Job: hold a pair of lines still where they leave a moving run over a sheave in a lift mast. If they slip, they go slack on the sheave.

Each pair is two hoses or two cables, 10 mm in diameter, side by side with their centres 11 apart. They lie straight against a flat, painted steel bar at least 90 mm high, and run across that height. The bar is at least 20 thick and can be tapped where you need it. The pull is that of a taut line, a few tens of newtons, back and forth with every lift. The covers must not be cut or crushed, and a fitter must be able to draw the lines taut before he closes the clamp. Indoors, dusty, some oil. We need 160 a year.

The grip should come from a slight, even squeeze. A groove 9.6 deep presses the 10 mm lines against the bar by 0.4 mm once the block sits flat, so the fitter can't overtighten it. The groove is 21.5 wide: two lines 11 apart take 21, and the rest is play.

But hoses and cables sold as 10 mm vary by a few tenths, and in that groove one of 9.6 wouldn't be held at all. So I gauge the lines as delivered, and mill the groove 0.4 less deep than the thinner line of the pair is thick. The program takes that line's diameter as LINE_D; 10 gives the 9.6. To hold 50 N with a friction of 0.2 on both faces, a line must be pressed with 50 / (2 x 0.2) = 125 N. Whether 0.4 mm gives that depends on the covers, so each kind of line must be pulled in a first block before the rest are made. If it slips, the next block gets a shallower groove, as far as the cover bears it.

I mill the block from acetal. It is kind to hose covers and doesn't mind oil, and at 160 a year a mould isn't worth having. It is 30 long along the lines, which spreads the squeeze, and 20 high, which leaves 10.4 over the groove. The edges at the groove's ends are rounded by 1, as sharp ones would chafe the covers just where the lines tug with every lift.

Two M6 screws pass through 6.6 holes, 39 apart. That puts 5.4 mm of wall between each hole and the groove, and 6.2 outside. With the screws slack, the lines still slide and can be pulled taut. Each head needs a large washer, 18 wide, and is tightened to no more than 4 N m. That pulls with about 3.3 kN, which would put 75 MPa on the acetal under a bare 10 mm head, more than it bears, but puts only 15 under the washer.

CAD program (build123d, mm):

```python
"""Hose clamp. The groove opens upward here: the face at z = 20 sits on the bar, and the lines run along x."""

from build123d import *

SIDES = (-1, 1)  # left, right
CUT = Mode.SUBTRACT
CLEAR = {3: 3.4, 4: 4.5, 5: 5.5, 6: 6.6, 8: 9, 10: 11, 12: 13.5, 16: 17.5, 20: 22}
HOSE_CLAMP = (30, 58, 20)
LINE_D, SQUEEZE = 10, 0.4  # the thinner line of the pair, as gauged on delivery
HOSE_GROOVE = (21.5, LINE_D - SQUEEZE)
HOSE_CLAMP_SCREWS = [(0, s * 19.5) for s in SIDES]


def block(x0, x1, y0, y1, z0, z1, mode=Mode.ADD):
    with Locations(((x0 + x1) / 2, (y0 + y1) / 2, (z0 + z1) / 2)):
        Box(abs(x1 - x0), abs(y1 - y0), abs(z1 - z0), mode=mode)


def rod(diameter, z0, z1, places=(Location(),), mode=Mode.ADD):
    with Locations(*places), Locations((0, 0, (z0 + z1) / 2)):
        Cylinder(diameter / 2, abs(z1 - z0), mode=mode)


(length, _, height), (width, depth) = HOSE_CLAMP, HOSE_GROOVE
with BuildPart() as part:
    Box(*HOSE_CLAMP, align=(Align.CENTER, Align.CENTER, Align.MIN))
    block(-length, length, -width / 2, width / 2, height - depth, height, CUT)
    rod(CLEAR[6], 0, height, HOSE_CLAMP_SCREWS, CUT)
    at_mouth = lambda edge: abs(edge.center().X) > length / 2 - 0.1 and abs(edge.center().Y) < width / 2 + 0.1 and edge.center().Z > 0.1
    fillet(part.edges().filter_by(at_mouth), 1)  # the lines tug at the groove's ends

result = part.part
```
